A fertiliser coulter is a sprung leg that trails from a pivot below a toolbar. This part carries the pivot. Positions are (forward, up) from the pivot, in mm.

- It is welded to a clamp plate, whose vertical front face lies at -233 and is centred at height 225. Two M10 nuts sit on that face in line with this part, 55.5 mm above and below its centre.
- The pivot pin has a 20 mm threaded end and a hexagon collar, 46 mm across flats, that bears on this part's flank.
- Welded to the same flank are a spring anchor, 25 mm square, at (-197, 235); a depth stop, 25 mm square, at (-38, 60); and an end stop, 30 x 20 mm, at (-97, 36).
- A 320 mm disc swings past. Its centre moves from (-254, -159) to (-299, -21).
- Load on the pin: 3.3 kN back and up, 45 mm off the flank. Side force at the disc's lowest point: 400 N.
- Stones and wet soil; 125 a year.

Pin, anchor and stops all lie on one flank, so a single profile cut by laser from 15 mm S355 joins them. Only the pivot hole is finished by drill, to 20.2 mm. The plate extends at least 28 mm from the hole's centre, which leaves 18 mm of metal round it, and supports the whole collar.

The shape runs forward from an 80 mm high root at the clamp, then down to the pivot. A lobe reaches back to -120 mm to carry the end stop. Its rear edge is cut in, and the disc passes about 20 mm clear.

The loads stand off the plate and bend it across its thickness. At the narrowest neck, 55 mm wide, the pin gives about 3.3 kN x 52 mm = 172 N m and the side force 134 N m: 306 N m / 2,060 mm³ = 149 MPa. Bending in the plate's plane adds about 25 MPa, and twist about 50 MPa of shear. S355 bears this. The plate is powder coated after welding, with the pivot hole and both faces round it masked: a coat under the collar and the nut would creep, and the pin would work loose.

The model, in build123d:

```python
"""Leg bracket."""

import math
from build123d import *

KINGPIN_SEAT = 20.2
CHEEK_T = 15
TOOLBAR = (100, 100, 5)
TOOLBAR_Y = -200
TOOLBAR_Z = 740
CLAMP_T = 12
LEG_PIVOT = (95, 515)


def profile(points, plane=Plane.XY):
    """A sketch of a closed outline; a third number rounds that corner."""
    corners = []
    for before, here, after in zip(points[-1:] + points[:-1], points, points[1:] + points[:1]):
        corner, radius = Vector(*here[:2]), here[2] if len(here) > 2 else 0
        if radius:
            a, b = ((Vector(*other[:2]) - corner).normalized() for other in (before, after))
            half = math.radians(a.get_angle(b)) / 2
            back, crown = radius / math.tan(half), radius / math.sin(half) - radius
            corners.append((corner + a * back, corner + (a + b).normalized() * crown, corner + b * back))
        else:
            corners.append((corner,))
    with BuildSketch(plane) as sketch:
        with BuildLine():
            for this, following in zip(corners, corners[1:] + corners[:1]):
                if len(this) == 3:
                    ThreePointArc(*this)
                if (this[-1] - following[0]).length > 1e-6:
                    Line(this[-1], following[0])
        make_face()
    return sketch.sketch


def slab(sketch, thickness, mode=Mode.ADD):
    """Extrudes a sketch equally to both sides."""
    extrude(sketch, thickness / 2, both=True, mode=mode)


def holes(spots, diameter, plane=Plane.XY, depth=None):
    """Holes at spots of a plane: right through, or to a depth below it."""
    with Locations(plane), Locations(*[(*spot, -depth / 2 if depth else 0) for spot in spots]):
        Cylinder(diameter / 2, depth or 6000, mode=Mode.SUBTRACT)


with BuildPart() as bracket:
    root, middle = TOOLBAR_Y + TOOLBAR[0] / 2 + CLAMP_T - LEG_PIVOT[0], TOOLBAR_Z - LEG_PIVOT[1]
    slab(profile([(root, middle + 40), (-140, middle + 40, 60), (-12, 85, 80), (48, -31, 28), (-22, -31, 28), (-120, 6, 12), (-120, 55, 20), (-92, 95, 40), (-150, middle - 40, 30), (root, middle - 40)], Plane.YZ), CHEEK_T)
    holes([(0, 0)], KINGPIN_SEAT, Plane.YZ)

result = bracket.part
```
